Inside a drone's electronics box, with 130 x 220 mm of room, this part carries the flight electronics above the main circuit board. It rests on four M3 posts at x = ±48, y = ±58 mm from its centre. On top go an autopilot (190 g, on four M3 rubber mounts 8 mm high, at x = ±26, y = 4 and -76), a radio (70 g, centred at y = 42) and two regulators (25 g each, at x = ±23, y = 76). Underneath hang a 180 W converter (90 g, at y = -36), which sheds heat through its mounting face, and a receiver (20 g, at y = 17.5). Each unit but the autopilot has two M3 holes, 14 mm either side of its centre in x. Cables must pass from the board up to the units on both sides. The yearly need is 120.

The units weigh 420 g together, so stiffness is easy to get and the layout is the work. A flat plate of 2 mm 5052, 112 x 180 mm, does it: laser-cut, with no bends and no tool to pay for at 120 a year. Aluminium also spreads the converter's heat, which a plastic tray would hold in.

Both faces are used. The converter hangs directly under the autopilot, and the heads of its screws fit in the 8 mm that the rubber mounts leave. The plate stays 9 mm clear of the box at each side and 20 mm at each end, so it lifts out with everything on it once the cables are unplugged and four screws undone.

Two slots, 12 x 92 mm, run along the sides between the posts. The cables from the board rise through them instead of round the plate's edge. Their ends are rounded by 5 mm, and the plate is tumbled to take the burr off the edges that cables touch. Every hole is 3.4 mm, for M3.

CAD program (CadQuery, mm):

```python
"""Avionics tray."""

import cadquery as cq

BOTH = (1, -1)
CLEAR = {2: 2.4, 3: 3.4, 4: 4.5, 5: 5.5, 6: 6.6}


def four(x, y):
    return [(x, y), (-x, y), (-x, -y), (x, -y)]


BOARD_SCREWS = four(48, 58)
TRAY = (112, 180)
TRAY_T = 2
PILOT_Y = -36
DAMPERS = four(26, 40)
RADIO_Y, REGULATORS, UNIT_SCREW = 42, ((23, 76), (-23, 76)), 14

UNIT_SEATS = [(0, RADIO_Y), *REGULATORS]
CONVERTER_AT, RECEIVER_AT = (0, PILOT_Y), (0, 17.5)  # under the tray


def make_avionics_tray():
    windows = (
        cq.Workplane("XY")
        .pushPoints([(s * 45, 0) for s in BOTH])
        .rect(12, 92)
        .extrude(TRAY_T)
        .edges("|Z")
        .fillet(5)
    )
    return (
        cq.Workplane("XY")
        .rect(*TRAY)
        .extrude(TRAY_T)
        .edges("|Z")
        .fillet(6)
        .faces(">Z")
        .workplane(origin=(0, 0, TRAY_T))
        .pushPoints(BOARD_SCREWS + [(x, PILOT_Y + y) for x, y in DAMPERS])
        .hole(CLEAR[3])
        .pushPoints([(x + s * UNIT_SCREW, y) for x, y in UNIT_SEATS + [CONVERTER_AT, RECEIVER_AT] for s in BOTH])
        .hole(CLEAR[3])
        .cut(windows)
    )


result = make_avionics_tray()
```
